Inside a robot's balancing strut, two nested coil springs push on the end of a pull rod. This part takes their force to the rod and keeps both springs centred.

Datum: the rod's end face, Z = 0; the springs push toward +Z.

- Outer spring: 236 mm outside, 24 mm wire, ends at Z = 0, pushes with up to 14.3 kN.
- Inner spring: 168 mm outside, 17 mm wire, ends at Z = -12 mm, pushes with up to 7.2 kN.
- Rod: 40 mm across, with an M20 thread in its end.
- It slides 325 mm inside a pipe of 254 mm bore, and must not touch it.
- Greased and closed for life.
- 600 needed each year.

Each spring gets its own seat and its own pilot, cut as steps in one piece. The outer spring sits on the 238 mm disc, round a step of 186 mm. The inner one sits on that step, round a second step of 132 mm. Each pilot is 2 mm smaller than its spring's inside, so the coils drop on but can't wander into each other.

The disc is 24 mm thick. With 21.5 kN on it, a cut across its diameter carries about 0.57 kN m. Counting only the 24 mm, less the screw hole, that gives under 30 MPa, so plain C45 does.

The rod enters a socket of 40.1 mm, 24 mm deep, and an M20 screw through a 22 mm hole holds the disc on it. The rim clears the pipe by 8 mm a side. All of it is turned, with steps and socket in one chucking so that they run true.

CAD program (CadQuery, mm):

```python
"""Spring disc."""

import cadquery as cq

LEAD_IN = 1  # the chamfer of a seat, and of most turned edges
CLEARANCE = 22  # ISO 273, for M20
BALANCER_ROD_D = 40
SPRING_DISC = 24
SPRING_STEP, SPRING_PLAY = 12, 2  # each spring has a step of its own, and the next step is its pilot
OUTER_WIRE, OUTER_SPRING_D = 24, 236
INNER_WIRE, INNER_SPRING_D = 17, 168


def pilot(wire, d):
    return d - 2 * wire - SPRING_PLAY


disc_r = OUTER_SPRING_D / 2 + 1
outer_r = pilot(OUTER_WIRE, OUTER_SPRING_D) / 2
inner_r = pilot(INNER_WIRE, INNER_SPRING_D) / 2
rod_r = (BALANCER_ROD_D + 0.1) / 2
screw_r = CLEARANCE / 2
bottom = -2 * SPRING_STEP

result = (
    cq.Workplane("XZ")
    .polyline([
        # the pilots of the springs, and the disc
        (inner_r - LEAD_IN, bottom),
        (inner_r, bottom + LEAD_IN),
        (inner_r, -SPRING_STEP),
        (outer_r - LEAD_IN, -SPRING_STEP),
        (outer_r, -SPRING_STEP + LEAD_IN),
        (outer_r, 0),
        (disc_r - LEAD_IN, 0),
        (disc_r, LEAD_IN),
        (disc_r, SPRING_DISC - LEAD_IN),
        (disc_r - LEAD_IN, SPRING_DISC),
        # the screw's hole, and the rod's seat
        (screw_r + LEAD_IN, SPRING_DISC),
        (screw_r, SPRING_DISC - LEAD_IN),
        (screw_r, LEAD_IN),
        (screw_r + LEAD_IN, 0),
        (rod_r, 0),
        (rod_r, bottom + LEAD_IN),
        (rod_r + LEAD_IN, bottom),
    ])
    .close()
    .revolve(360, (0, 0, 0), (0, 1, 0))
)
```
